Each strand of a pallet conveyor needs a beam to carry its chain guide, with the chain's return run tucked away below. The chain is 33 mm wide. Under the beam's top, the return run lies between 64 and 78 mm down, and near mid-length it drops to a drive underneath. Legs 60 mm wide, up to 1,327 mm apart, are welded on 100 mm below the top. End plates bolt to both sides with M8 through-bolts, 15 and 48 mm from each end and 17 and 52 mm down; on each bolt a spacer, 14 mm across and 52 mm long, keeps the beam's walls apart. From one end, the guide is held by an M4 screw at 150 mm and M5 screws at 640, 1,130 and 1,620. A strand may carry half of an 800 kg pallet. Make 240 a year, 1,770 mm long.

The return chain has to run inside the beam and leave it downward, which rules out a closed tube. An open channel, back up, does it: 60 mm wide, 100 mm deep and 4 mm thick. Inside are 52 mm, so the chain has 9.5 mm on each side, and the walls land on the 60 mm legs for welding.

Half a pallet is 3.9 kN, spread over 1 m of a 1,327 mm span: about 0.81 kNm. The section modulus at the lower edges is 17,500 mm³, so the stress is 46 MPa.

Channel with walls deeper than its back isn't a stock section, so it is cold-formed to order from 4 mm S235, then sawn to length and drilled. Its corners come rounded, where the model has them square; at 8 mm outside that takes just under 2% off the section modulus. The guide's screws are tapped straight into the back, where 4 mm gives M5 five turns; a nut that came loose inside would fall onto the chain. The M8 holes are 9 mm and go through both walls.

The model, in FreeCAD:

```python
"""Long beam. It lies on its back here, so z counts down from its top; in the line it is open below.
BEAM_TOP and the second figures of END_BOLTS are heights above the floor."""

import FreeCAD as App
import Part
from FreeCAD import Vector

CLEAR = {3: 3.4, 4: 4.5, 5: 5.5, 6: 6.6, 8: 9, 10: 11, 12: 13.5, 16: 17.5, 20: 22, 24: 26}  # ISO 273 medium
BEAM_W, BEAM_H, BEAM_TOP, BEAM_WALL = 60, 100, 472, 4
GUIDE_SCREW = 150
BEAM_L = {"Short": 1650, "Middle": 1490, "Long": 1770}
END_BOLTS = [(-15, 455), (-48, 420)]
FRONT = Vector(0, -1, 0)  # square to -Y


def channel(w, h, wall, length):
    """Along X from 0, its back at z = 0, open toward +Z."""
    outer = Part.makeBox(length, w, h, Vector(0, -w / 2, 0))
    inner = Part.makeBox(length, w - 2 * wall, h - wall, Vector(0, wall - w / 2, wall))
    return outer.cut(inner)


def guide_slots(kind):
    return [(GUIDE_SCREW + k * (BEAM_L[kind] - 2 * GUIDE_SCREW) // 3, 0) for k in (1, 2, 3)]


kind = "Long"

length = BEAM_L[kind]
part = channel(BEAM_W, BEAM_H, BEAM_WALL, length)
bores = [
    Part.makeCylinder(CLEAR[8] / 2, 2 * BEAM_W, Vector(x, BEAM_W, BEAM_TOP - z), FRONT)
    for out, z in END_BOLTS
    for x in (-out, length + out)
]
bores.append(Part.makeCylinder(4 / 2, BEAM_WALL, Vector(GUIDE_SCREW, 0, 0)))
bores += [Part.makeCylinder(5 / 2, BEAM_WALL, Vector(x, y, 0)) for x, y in guide_slots(kind)]

result = part.cut(bores)
Part.show(result)
```
